- Connects the earth copper of a microwave oven's power board to the steel base below it.
- Datum: the axis of one of the board's fixing holes; heights from the base's upper face; "outward" is past the board's end.
- Board: its top is at 13.6 and its edge 5 outward. A 2.9 screw goes down through the hole, and the strap is soldered to the copper round it.
- A plastic tray under the board reaches 7.5 outward and is 9 high.
- Base: 0.8 mm steel. A 4.2 tapping screw comes up through it, 28 outward.
- Current: the magnetron's 0.43 A, steadily (1710 W at 4 kV); 25 A in the earth test.
- It must not work loose with heat and vibration. 200,000 a year.

Two levels 13.6 mm apart and two screws 28 mm apart lead to a Z. The upright web stands halfway, 14 mm out, and so clears the tray's edge by 5.9 mm.

The strap is 1.2 mm DC01, 10 mm wide, bent in a progressive die and tinned, because bare steel takes solder badly. Its section of 12 mm² is far more than the current needs: over some 45 mm of steel the resistance is below 1 mΩ, or about 13 mV at 25 A. The width gives the screws a flat seat and the solder a good edge.

The upper leg has a 3.4 mm hole and lies under the board's own screw, so the joint is clamped as well as soldered. The lower leg carries a drawn collar, which gives the 4.2 screw 2.35 mm of thread. That screw pulls the strap down on the base, and no loose nut is needed. The thread sets the sheet's thickness: where a single tapping screw makes an earth connection, IEC 60335-1 asks for thread at least half the screw's diameter long, here 2.1 mm. With the same 1.15 mm collar, 0.8 mm sheet would give only 1.95 mm, which is 0.15 mm too short.

The model, in FreeCAD:

```python
"""Earth strap."""

import math

import FreeCAD as App
import Part
from FreeCAD import Vector

SHEET = 1.2  # with the collar, 2.35 of thread for the earth screw
PILOT = 3.2
COLLAR = 1.15
BOARD_T = 1.6
INVERTER_POST = 12
EARTH_REACH = 28

k, top = 2 * SHEET, INVERTER_POST + BOARD_T + SHEET
back, front = (EARTH_REACH - SHEET) / 2, (EARTH_REACH + SHEET) / 2
top_end = front - (EARTH_REACH / 2 + 5)
foot_end = back + EARTH_REACH / 2 + 7


def point(y, z):
    return Vector(-5, y, z)


def bend(start, corner, end):
    """Quarter circle from start to end, tangent to the lines through corner."""
    centre = start + end - corner
    middle = centre + (corner - centre) * math.sqrt(0.5)
    return Part.Arc(start, middle, end).toShape()


# The bent sheet, drawn from the side
top_outer = bend(point(front - k, top), point(front, top), point(front, top - k))
foot_inner = bend(point(front, k), point(front, SHEET), point(front + SHEET, SHEET))
foot_outer = bend(point(back + k, 0), point(back, 0), point(back, k))
top_inner = bend(
    point(back, top - k), point(back, top - SHEET), point(back - SHEET, top - SHEET)
)
profile = Part.Wire([
    Part.makeLine(point(top_end, top), point(front - k, top)),
    top_outer,
    Part.makeLine(point(front, top - k), point(front, k)),
    foot_inner,
    Part.makeLine(point(front + SHEET, SHEET), point(foot_end, SHEET)),
    Part.makeLine(point(foot_end, SHEET), point(foot_end, 0)),
    Part.makeLine(point(foot_end, 0), point(back + k, 0)),
    foot_outer,
    Part.makeLine(point(back, k), point(back, top - k)),
    top_inner,
    Part.makeLine(point(back - SHEET, top - SHEET), point(top_end, top - SHEET)),
    Part.makeLine(point(top_end, top - SHEET), point(top_end, top)),
])
strap = Part.Face(profile).extrude(Vector(10, 0, 0))

# Screw hole in the top flange
strap = strap.cut(Part.makeCylinder(1.7, 3 * top / 2))

# Collar and pilot hole in the foot
foot = Vector(0, EARTH_REACH, SHEET)
strap = strap.fuse(Part.makeCylinder((PILOT + SHEET) / 2, COLLAR, foot))
strap = strap.cut(Part.makeCylinder(PILOT / 2, 3, foot - Vector(0, 0, 3 / 2)))

result = strap
Part.show(result)
```
